A terrain radar of 70 g, 60 mm wide, 56 mm deep and 18 mm thick, has to look straight down from the rear of a spraying drone's tank, whose wall there slopes at 50° to the ground and faces down and back. The tank offers two M4 inserts side by side, 40 mm apart and 1.5 mm proud of the wall, but moulding shrinkage shifts their spacing by up to 1.4 mm either way; the radar has two M3 threads in its back, also 40 mm apart, on its middle line. Vibration, pesticide and rinsing water are constant, and 300 brackets are made a year.

The wall slopes at 50°, so one bend of 50° turns a sheet that lies on the inserts into a level shelf. The bracket is laser cut from 2 mm 5052-H32, which bends well at a 2 mm inside radius and resists corrosion, and is then anodised.

The foot is 64 × 28 mm. Its two holes are slots, 6 mm long and 4.5 mm wide, along the line of the inserts. Each M4 screw can move 1 mm either way, so together they take up 2 mm of spacing error, more than the 1.4 mm expected.

The shelf runs 78 mm back from the bend. The radar hangs under it with its middle 46 mm out, so its near edge stays 18 mm from the bend and its far edge 4 mm inside the sheet. The 64 mm width covers the radar's 60 mm. Its screws go in from above through 3.4 mm holes, where a key reaches them.

The part in CadQuery (millimetres):

```python
"""Radar bracket. The origin is in the middle of the foot, on the face that lies on the inserts.

y runs up the tank's wall and z away from it, so the bracket is drawn upside down: the radar sits on the shelf's upper side here, and hangs under it on the drone.
"""

import math
import cadquery as cq

CLEAR = {2.5: 2.9, 3: 3.4, 4: 4.5, 5: 5.5, 6: 6.6}
BELLY_SLOPE = 50
INSERT_FLOAT = 1.5  # added to the length of a clearance hole, as the tank's shrinkage shifts its inserts; an M4 screw then has 2 mm of play along the slot
FOOT_SLOT = (CLEAR[4] + INSERT_FLOAT, CLEAR[4])  # length and width; the length lies along the line of the two screws
BRACKET_SCREW_X = 20
BRACKET_W, BRACKET_T, BRACKET_BEND_R, BRACKET_FOOT, BRACKET_L, RADAR_AT, RADAR_SCREW_X = 64, 2, 2, 14, 78, 46, 20
BEND_OUTER_R = BRACKET_BEND_R + BRACKET_T


def on_bend(radius, angle):
    """A point of the bend in the side view, at an angle from where the bend starts."""
    a = math.radians(angle)
    return BRACKET_FOOT + radius * math.sin(a), BEND_OUTER_R - radius * math.cos(a)


# The bent sheet, drawn from the side
sheet = (
    cq.Workplane("YZ")
    .moveTo(-BRACKET_FOOT, 0)
    .lineTo(BRACKET_FOOT, 0)
    .threePointArc(on_bend(BEND_OUTER_R, BELLY_SLOPE / 2), on_bend(BEND_OUTER_R, BELLY_SLOPE))
    .polarLine(BRACKET_L, BELLY_SLOPE)
    .polarLine(BRACKET_T, BELLY_SLOPE + 90)
    .lineTo(*on_bend(BRACKET_BEND_R, BELLY_SLOPE))
    .threePointArc(on_bend(BRACKET_BEND_R, BELLY_SLOPE / 2), (BRACKET_FOOT, BRACKET_T))
    .lineTo(-BRACKET_FOOT, BRACKET_T)
    .close()
    .extrude(BRACKET_W / 2, both=True)
)

foot_slots = (
    cq.Workplane("XY")
    .pushPoints([(-BRACKET_SCREW_X, 0), (BRACKET_SCREW_X, 0)])
    .slot2D(*FOOT_SLOT)
    .extrude(BRACKET_T)
)

# The radar's screw holes, drilled square to the shelf from the level of the bend's axis
radar_holes = (
    cq.Workplane("XY", origin=(0, BRACKET_FOOT, BEND_OUTER_R))
    .transformed(rotate=(BELLY_SLOPE, 0, 0))
    .pushPoints([(-RADAR_SCREW_X, RADAR_AT), (RADAR_SCREW_X, RADAR_AT)])
    .circle(CLEAR[3] / 2)
    .extrude(-BEND_OUTER_R - 1)
)

result = sheet.cut(foot_slots).cut(radar_holes)
```
